Half of a cover over a motorised hip joint, on the side that faces the patient. 80 a year, with little money for tooling.

Datum: hip axis, in the leg's middle plane, where the other half meets this one.
- Mechanism inside: 66 forward to 288 back, 40 down to 114 up, 28 towards the patient. It does not fill the corners. Its rear end is a 12 mm radius about a pin 276 back and 80 up, 15 towards the patient, and below it slants from 288 back at 10 up to 256 back at 40 down. Its front end is a lever eye of the same radius and width, whose middle swings to 54 forward at 71 up. It is 114 up only from 95 to 160 back. On the axis a sensor, 36 in diameter, reaches 41.
- Standoffs: M4, tips 36 from the plane, at 85 back and 18 down, and at 274 back and 35 up.
- Support plate: passes out towards the patient, 238 to 263 back, from 32 down to 56 up.
- Thigh: 30 wide and 38 from front to back, swinging 45 degrees forward and 30 back.
- Cables: two enter from above at 186 and 212 back, one leaves forward at 72 up, all through 12 mm grommet holes.
- A 60 mm foam pad is glued over the axis and bears on the patient's hip.
- Wiped with disinfectant.

At this volume an injection mould cannot pay for itself, so I vacuum-form ABS over one simple mould and rout the openings afterwards. The formed shell has about 1.5 times the area of its outline, so it takes 4 mm sheet to leave the 2.5 mm wall. A 2.5 mm sheet would thin to 1.7 mm on average.

The shell is 42 mm deep, with full rounded sides and 3 degrees of draft to release it. Only the sensor needs more depth. A round boss rises to 47 mm over the axis and leaves 3.5 mm above the sensor. Its flat top is also the seat for the hip pad.

The rear end lies 303 mm back, which leaves about 2 mm round the mechanism's pin end. At 301 mm it would pass with only about 0.5 mm, less than a formed sheet can be trusted to keep. The two halves must meet all round, so I ask the other half's designer to move its rear end 2 mm back as well, from 301 to 303.

At each standoff the sheet dips in a cone to meet the tip. The screw heads then lie below the surface, away from the patient's clothes.

The slot for the support plate has 1.5 mm of play on every side, and 0.4 mm at the plate's square corners, where the slot is rounded to 4.2 mm. The thigh's opening is cut 19 mm deep from the seam, which leaves 4 mm beside the leg, and runs round the front and underside for the swing. The edge stands back 0.25 mm from the middle plane, so the two halves do not fight each other.

CAD program (CadQuery, mm):

```python
"""Right hip inner shell."""

import math
import cadquery as cq

CARRIER_Y = (238, 263)
COVER_HALF, COVER_WALL, COVER_PLAY, BOSS_R, BOSS_H = 42, 2.5, 0.25, 42, 47
HIP_ROWS = [(y, low, high, COVER_HALF) for y, low, high in ((-80, -52, 114), (30, -53, 117), (120, -53, 120), (210, -52, 118), (303, -52, 114))]  # the rear end leaves about 2 round the mechanism's pin end
HIP_START, HIP_END, HIP_DRAFT, HIP_POWER = 60, 42, 3, 5
COVER_BOLTS = [(28, 85, -18, 8), (28, 274, 35, 8)]  # foot and length of each standoff
GROMMET_D = 12
CABLE_EYES = [((22, 212, 50), (0, 0, 1)), ((22, 186, 50), (0, 0, 1)), ((24, 0, 72), (0, -1, 0))]  # rays from inside the inner shell
X = cq.Vector(1, 0, 0)


def section(y, z0, z1, x1, n, mid, slope):
    """The half outline across Y at y: z0 to z1 wide at x = mid, reaching up to x1. n: 2 an ellipse, 3 full, 6 nearly square. It leans in from mid by slope, the draft."""
    z, half, high = (z0 + z1) / 2, (z1 - z0) / 2, x1 - mid
    lean = min(slope * high, 0.6 * half)
    turns = [k * math.pi / 400 for k in range(401)]
    rise = [abs(math.sin(t)) ** (2 / n) if 0 < k < 400 else 0 for k, t in enumerate(turns)]
    fine = [
        cq.Vector(mid + high * r, y, z + (half - lean * r) * math.copysign(abs(math.cos(t)) ** (2 / n), math.cos(t)))
        for t, r in zip(turns, rise)
    ]
    run = [0]
    for a, b in zip(fine, fine[1:]):
        run.append(run[-1] + (b - a).Length)
    points, i = [fine[0]], 0
    for k in range(1, 20):
        s = run[-1] * k / 20
        while run[i + 1] <= s:
            i += 1
        points.append(fine[i] + (fine[i + 1] - fine[i]) * ((s - run[i]) / (run[i + 1] - run[i])))
    points.append(fine[-1])
    ways = [cq.Vector(way * high, 0, -lean).normalized() * (run[-1] / 20) for way in (1, -1)]
    arch = cq.Edge.makeSpline(points, tangents=ways, parameters=list(range(21)), scale=False)
    base = cq.Edge.makeLine(cq.Vector(mid, y, z0), cq.Vector(mid, y, z1))
    return cq.Wire.assembleEdges([arch, base])


def rounded(row, depth, n):
    """Rows that close an end over depth as a barrel, which narrows at its tip, for draft."""
    y, z0, z1, x1 = row
    z, out = (z0 + z1) / 2, []
    for f in (0.12, 0.2, 0.3, 0.4, 0.5, 0.6, 0.7, 0.8, 0.87, 0.93, 0.97, 0.99, 1):
        fx = 1 - (1 - f) ** ((n + 5) / 6) * 0.95
        out.append((y + depth * (1 - math.sqrt(1 - f * f)), z + (z0 - z) * f, z + (z1 - z) * f, x1 * fx))
    return out


def even(rows):
    """Rows at even steps, on curves that pass through the given ones and never overshoot them: a loft through uneven sections bulges."""
    steps = [math.hypot(b[0] - a[0], max(abs(v - u) for u, v in zip(a[1:], b[1:]))) for a, b in zip(rows, rows[1:])]
    rates = [[(v - u) / h for u, v in zip(a, b)] for a, b, h in zip(rows, rows[1:], steps)]
    slopes = [rates[0], *([2 * p * q / (p + q) if p * q > 0 else 0 for p, q in zip(a, b)] for a, b in zip(rates, rates[1:])), rates[-1]]
    out, count = [], round(sum(steps) / 8)
    for i in range(count):
        s, k = i * sum(steps) / (count - 1), 0
        while k < len(steps) - 1 and s > steps[k]:
            s, k = s - steps[k], k + 1
        t, h = s / steps[k], steps[k]
        out.append(tuple(
            (1 + 2 * t) * (1 - t) ** 2 * a + t * (1 - t) ** 2 * h * p + t * t * (3 - 2 * t) * b + t * t * (t - 1) * h * q
            for a, b, p, q in zip(rows[k], rows[k + 1], slopes[k], slopes[k + 1])
        ))
    return out


def laid(rows, wall, n):
    """The rows, moved in by wall, with both ends closed."""
    inset = []
    for k, row in enumerate(rows):
        a, b = rows[max(k - 1, 0)], rows[min(k + 1, len(rows) - 1)]
        shifts = [side * wall * math.hypot(1, (b[i] - a[i]) / (b[0] - a[0])) for i, side in ((1, 1), (2, -1), (3, -1))]
        inset.append((row[0], *(v + d for v, d in zip(row[1:], shifts))))
    rows = inset
    for way, depth in ((1, HIP_START), (-1, HIP_END)):
        first, *rest = rows[::way]
        first = (first[0] + way * wall, *first[1:])
        rows = (rounded(first, way * (depth - wall), n) + rest)[::way]
    return even(rows)


def skin(wall=0.0):
    """The half of the cover on +x, or the room that lies so far inside it, which reaches 1 past the seam."""
    n, mid = HIP_POWER + 0.12 * wall, -1 if wall else 0
    rows = laid(HIP_ROWS, wall, n)
    wires = []
    for k, row in enumerate(rows):
        a, b = rows[max(k - 1, 0)], rows[min(k + 1, len(rows) - 1)]
        steep = min(math.hypot(1, max(abs(b[1] - a[1]), abs(b[2] - a[2])) / (b[0] - a[0])), 4)
        wires.append(section(*row, n, mid, math.tan(math.radians(HIP_DRAFT)) * steep))
    return cq.Solid.makeLoft(wires)


def on_skin(plain, inside, way):
    """Where a ray from inside leaves the skin, and the outward normal there."""
    inside, way = cq.Vector(*inside), cq.Vector(*way)
    ray = cq.Edge.makeLine(inside, inside + way * 300).intersect(plain)
    hit = max(ray.Vertices(), key=lambda v: v.Center().dot(way))
    face = min(plain.Faces(), key=lambda f: f.distance(hit))
    return hit.Center(), face.normalAt(hit.Center())


def cover_shape(plain, wall=0.0):
    """The skin with the round boss over the joint and a dimple for each screw."""
    boss = (
        cq.Workplane("XZ")
        .polyline([(20, 0), (20, BOSS_R - wall), (BOSS_H - wall, BOSS_R - 6 - 0.8 * wall), (BOSS_H - wall, 0)])
        .close()
        .revolve(360, (0, 0), (1, 0))
        .faces(">X")
        .edges()
        .fillet(8 - wall)
    )
    shape = cq.Workplane("XY").newObject([plain]).union(boss)
    for x, y, z, length in COVER_BOLTS:
        foot = cq.Vector(x + length + COVER_WALL - wall, y, z)
        shape = shape.cut(cq.Solid.makeCone(5 + 0.425 * wall, 15 + 0.425 * wall, 10, foot, X))
    return shape


def pocket(ys, zs, r, depth):
    """What is routed out of the formed shell, to a depth from the seam."""
    return (
        cq.Workplane("YZ", origin=(-1, 0, 0))
        .center(sum(ys) / 2, sum(zs) / 2)
        .rect(ys[1] - ys[0], zs[1] - zs[0])
        .extrude(depth + 1)
        .edges("|X")
        .fillet(r)
    )


outer_skin = skin()
shell = (
    cover_shape(outer_skin)
    .cut(cover_shape(skin(COVER_WALL), COVER_WALL))
    .cut(cq.Workplane("XY").box(1 + COVER_PLAY, 700, 700, centered=(False, True, True)).translate((-1, 0, 0)))
    .cut(pocket((-100, 68), (-70, 42), 6, 19))  # thigh
    .cut(pocket((CARRIER_Y[0] - 1.5, CARRIER_Y[1] + 1.5), (-33.5, 57.5), 4.2, BOSS_H))  # carrier
)

for x, y, z, length in COVER_BOLTS:
    shell = shell.cut(cq.Solid.makeCylinder(4.5 / 2, COVER_WALL, cq.Vector(x + length, y, z), X))

for inside, way in CABLE_EYES:
    spot, out = on_skin(outer_skin, inside, way)
    middle = spot - out * (COVER_WALL / 2)
    shell = shell.cut(cq.Solid.makeCylinder(GROMMET_D / 2, 8, middle - out * 4, out))

result = shell
```
